This is the left or right rail of a spraying drone's centre frame; one piece must serve both sides. Positions are from mid-length and mid-height.

- It spans 400 mm between two cast corners, whose tongues enter its ends and follow its section. M5 screws hold them from above and below, on the centreline, at 173 and 191 mm each way.
- On top sit two load cells, 24 mm wide, at 135 mm forward and 125 mm aft. Each needs M4 threads 21 mm before and behind, and a 5 mm lead hole 11 mm forward. An M5 screw with an 8.5 mm head reaches each cell from below.
- Underneath: an M4 thread 116 mm forward, and a 22 mm hose grommet 60 mm forward.
- Outboard: M4 threads at 11.9 aft, 1.4 up, and at 30.2 forward, 11.4 down.
- Leads and a 10 mm hose run inside.
- Vertical bending: 135 N m.
- Crop chemicals; 2,000 a year.

Leads inside, screws from three sides and bending in one plane all point to a rectangular tube. I use 6061-T6 box section, 31.75 x 69.85 x 1.5 mm, standing upright. The width gives the 24 mm load cells a flat seat.

The weakest section is at the hose hole, which takes 22 mm out of the lower wall. About 3,630 mm³ of section modulus remains, so 135 N m gives 37 MPa, far below yield.

The beam is sawn to 400 mm and drilled in a jig, then painted. A wall of 1.5 mm holds only two turns of an M4 thread, so those places get 6 mm holes with a small countersink for rivet nuts. Holes of 9.5 mm through both the upper and lower wall let the tank screws' heads pass up to the load cells.

The outboard pattern is drilled in both side walls. That costs two extra holes and saves a second part number.

The part in build123d (millimetres):

```python
"""Side beam."""

from build123d import *

ADD = Mode.ADD
CUT = Mode.SUBTRACT
X, Y, Z = Vector(1, 0, 0), Vector(0, 1, 0), Vector(0, 0, 1)
SIDES = (1, -1)  # left, right
ALONG_Y = Plane((0, 0, 0), x_dir=Z, z_dir=Y)
CLEAR = {3: 3.4, 4: 4.5, 5: 5.5, 6: 6.6, 8: 9.0}
FRAME_SLOPE = 12
FRAME = Location((0, -75, 497), (-FRAME_SLOPE, 0, 0))
BEAM_W, BEAM_H, BEAM_WALL = 31.75, 69.85, 1.5
BEAM_OUT, BEAM_END = 152, 200
BEAM_SCREWS_Y = (BEAM_END - 9, BEAM_END - 27)
RIVET_NUT_D = 6
RIVET_NUT_HEAD = 7
CELL_Y = (-135, 125)
CELL_SCREW = 21
CELL_LEAD = -11
CLIP_BOLT = 22
STRAP_Y, HOSE_Y, HOSE_PORT = -116, -60, 22
PIN_X, PIN_YZ, HINGE_TILT = 184, ((-381, 547), (211, 441)), 5
HEADING = (-20, 40)
FOLD = (106.5, 126.5)
PIN_OFF = 12
BAND_X = 290


def outline(points, r=0):
    """A closed outline; a point's third number, or r, rounds that corner."""
    with BuildSketch(mode=Mode.PRIVATE) as sketch:
        area = sum(a[0] * b[1] - a[1] * b[0] for a, b in zip(points, [*points[1:], points[0]]))
        Polygon(*[p[:2] for p in (points if area > 0 else points[::-1])], align=None)
        for p in points:
            if radius := (p[2] if len(p) > 2 else r):
                fillet(sketch.vertices().sort_by_distance((p[0], p[1], 0))[0], radius)
    return sketch.sketch


def prism(plane, points, start, end, mode=ADD, r=0):
    """Extrudes an outline (or a sketch) along the plane's normal."""
    section = outline(points, r) if isinstance(points, list) else points
    return extrude(plane.offset(start) * section, end - start, dir=plane.z_dir, mode=mode)


def rect(u0, u1, v0, v1):
    return [(u0, v0), (u1, v0), (u1, v1), (u0, v1)]


def turned(points, mode=ADD, plane=Plane.XY):
    """Revolves a profile of (radius, height) about the plane's normal."""
    return revolve(Plane(plane.origin, x_dir=plane.x_dir, z_dir=-plane.y_dir) * outline(points), Axis(plane.origin, plane.z_dir), mode=mode)


def rod(at, way, d, long, mode=ADD):
    return turned(rect(0, d / 2, 0, long), mode, Plane(Vector(at), z_dir=way))


def bore(at, way, d, long):
    return rod(at, way, d, long, CUT)


def drill(holes):
    """Each hole is its place, way, diameter and depth."""
    for hole in holes:
        bore(*hole)


def inset(points, by):
    """An anticlockwise outline with each side moved inward."""
    moved = []
    for a, p, b in zip([points[-1], *points[:-1]], points, [*points[1:], points[0]]):
        m, n = (Z.cross(Vector(*v) - Vector(*u)).normalized() for u, v in ((a, p), (p, b)))
        q = Vector(*p) + (m + n) * (by / (1 + m.dot(n)))
        moved.append((q.X, q.Y))
    return moved


def spot(frame, x, y, z):
    return (frame * Pos(x, y, z)).position


def hinge_frame(rear, side=1):
    return Location((side * PIN_X, *PIN_YZ[rear]), (HINGE_TILT, 0, 0))


def fold_side(rear, side):
    return -side if rear else side


def clip_frame(side):
    seats = [spot(hinge_frame(r) * Rot(0, 0, HEADING[r] + fold_side(r, 1) * FOLD[r]), BAND_X, -fold_side(r, 1) * PIN_OFF, 0) for r in (0, 1)]
    middle = (seats[0] + seats[1]) / 2
    return Location((side * BEAM_OUT, middle.Y, middle.Z), (HINGE_TILT, 0, 0 if side > 0 else 180)), middle.X - BEAM_OUT, (seats[0] - seats[1]).length / 2


def side_beam_holes():
    holes = [((0, e * y, u * BEAM_H / 2), Z * -u, CLEAR[5], 4) for y in BEAM_SCREWS_Y for e in SIDES for u in SIDES]
    return holes + [((0, HOSE_Y, -BEAM_H / 2), Z, HOSE_PORT, 4), *(((0, y + CELL_LEAD, BEAM_H / 2), -Z, 5, 4) for y in CELL_Y),
                    *(((0, y, u * BEAM_H / 2), Z * -u, 9.5, 4) for y in CELL_Y for u in SIDES)]  # the last let the tank's screws in


def side_beam_nuts(sides=SIDES):
    """Place and way out of the rivet nuts for load cells, meter and clip. Both walls are drilled, so that a beam serves either side."""
    clip = FRAME.inverse() * clip_frame(1)[0]
    nuts = [((0, y + s * CELL_SCREW, BEAM_H / 2), Z) for y in CELL_Y for s in SIDES] + [((0, STRAP_Y, -BEAM_H / 2), -Z)]
    return nuts + [((s * BEAM_W / 2, *tuple(spot(clip, 0, y, 0))[1:]), X * s) for y in (-CLIP_BOLT, CLIP_BOLT) for s in sides]


def rivet_holes(nuts):
    for at, out in nuts:
        turned([(0, 0), (RIVET_NUT_HEAD / 2, 0), (RIVET_NUT_D / 2, -0.5), (RIVET_NUT_D / 2, -4), (0, -4)], CUT, Plane(Vector(at), z_dir=out))


half = BEAM_END
holes = side_beam_holes()
nuts = side_beam_nuts()

with BuildPart() as beam:
    prism(ALONG_Y, rect(-BEAM_H / 2, BEAM_H / 2, -BEAM_W / 2, BEAM_W / 2), -half, half, r=BEAM_WALL + 0.2)
    prism(ALONG_Y, inset(rect(-BEAM_H / 2, BEAM_H / 2, -BEAM_W / 2, BEAM_W / 2), BEAM_WALL), -half, half, CUT, r=0.2)
    drill(holes)
    rivet_holes(nuts)

result = beam.part
```
